- Closes the top of a three-jaw gripper against coolant and chips, and is the track for three sliding wipers. Distances count from the gripper's axis, heights from the cover's seat.
- Seat: three arms at 120°, 50 mm wide to 64.5 mm, then caps 40 wide to 77.5 mm. A rubber gasket 27 mm wide lies along them.
- Threads, all M2.5: three between the arms at 20.2 mm; on each arm two at 40.5 and two at 71.2 mm, 15.5 mm either side of its middle.
- Jaw pads: 32 x 13 mm, corners R2, rising through the cover. Their centres move from 38 to 48 mm.
- Jaw plates 23 mm wide slide above, undersides at 2.3 mm. Their wipers need a smooth face at 2 mm.
- 400 a year.

The wipers need a hard, smooth track that coolant doesn't rust, so I use 304 sheet, 2 mm thick, polished and passivated. Laser cutting gives outline and windows without a tool, which suits 400 a year.

Each window is 43 x 14 mm: the pad's 32 mm, 10 mm of travel, and 0.5 mm of room all round. Any larger, and the wipers would have to grow with it.

The outline is 40 mm wide and ends flush with the caps at 77.5 mm. Its top edge has a small chamfer.

Fifteen countersunk M2.5 screws hold the thin sheet down outside the gasket. Their heads are 5.6 mm across and start 12.7 mm from the arm's middle. The jaw plates reach only 11.5 mm, so no wiper crosses a screw, and the screws can be reached beside the plates.

The part in CadQuery (millimetres):

```python
"""Cover."""

import math
import cadquery as cq

ARM_ANGLES = (0, 120, 240)
GAP_ANGLES = (60, 180, 300)
SIDES = (1, -1)
LEAD_IN = 0.3
CLEARANCE = {2.5: 2.9, 4: 4.5, 6: 6.6, 8: 8.4}  # ISO 273 holes
SUNK_HEAD = 2.24  # ISO 10642 head, times the thread
CORNER_R = 5
TRAVEL = 12
RIB_LINE = 7.75
RIB_ROOT = 1.25
HOOK_ANGLE = 40
STROKE = TRAVEL * math.tan(math.radians(HOOK_ANGLE))
COVER_W, COVER_REACH, COVER_CROTCH_R, COVER_T = 40, 77.5, 17, 2
COVER_SCREW = 2.5
CENTRE_SCREW_AT, MID_SCREW_AT, TIP_SCREW_AT, COVER_SCREW_Y = 20.2, 40.5, 71.2, 15.5
JAW_AT = 48
JAW_W = 2 * (RIB_LINE - RIB_ROOT)
PAD_L = 32
PAD_R = 2
PAD_ROOM = 0.5
WINDOW_L, WINDOW_W = PAD_L + round(STROKE) + 2 * PAD_ROOM, JAW_W + 2 * PAD_ROOM
WINDOW_AT = JAW_AT - round(STROKE) / 2


def polar(radius, angle):
    return radius * math.cos(math.radians(angle)), radius * math.sin(math.radians(angle))


def on_arms(x, y):
    """The point (x, y) and its mirror image, on each of the three arms."""
    radius, angle = math.hypot(x, y), math.degrees(math.atan2(y, x))
    return [polar(radius, arm + side * angle) for arm in ARM_ANGLES for side in SIDES]


DECK_SCREWS = [polar(CENTRE_SCREW_AT, gap) for gap in GAP_ANGLES] + on_arms(MID_SCREW_AT, COVER_SCREW_Y)
COVER_SCREWS = DECK_SCREWS + on_arms(TIP_SCREW_AT, COVER_SCREW_Y)


def star(width, reach, tip_r, crotch_r, thickness):
    """Three arms of one width, with round tips and crotches."""
    corner_at, corner_angle = math.hypot(reach, width / 2), math.degrees(math.atan2(width / 2, reach))
    crotch_at = width / 2 / math.sin(math.radians(60))
    points = []
    for arm, gap in zip(ARM_ANGLES, GAP_ANGLES):
        points += [
            polar(corner_at, arm - corner_angle),
            polar(corner_at, arm + corner_angle),
            polar(crotch_at, gap),
        ]
    return (
        cq.Workplane("XY")
        .polyline(points)
        .close()
        .extrude(thickness)
        .edges("|Z")
        .filter(lambda e: e.Center().Length > reach)
        .fillet(tip_r)
        .edges("|Z")
        .filter(lambda e: e.Center().Length < width)
        .fillet(crotch_r)
    )


cover = star(COVER_W, COVER_REACH, CORNER_R, COVER_CROTCH_R, COVER_T).faces(">Z").edges().chamfer(LEAD_IN)

# windows for the jaws' pads
windows = (
    cq.Workplane("XY")
    .polarArray(WINDOW_AT, 0, 360, len(ARM_ANGLES))
    .rect(WINDOW_L, WINDOW_W)
    .extrude(COVER_T)
    .edges("|Z")
    .fillet(PAD_R + PAD_ROOM)
)
cover = cover.cut(windows)

cover = (
    cover.faces(">Z")
    .workplane(origin=(0, 0, COVER_T))
    .pushPoints(COVER_SCREWS)
    .cskHole(CLEARANCE[COVER_SCREW], SUNK_HEAD * COVER_SCREW, 90)
)

result = cover
```
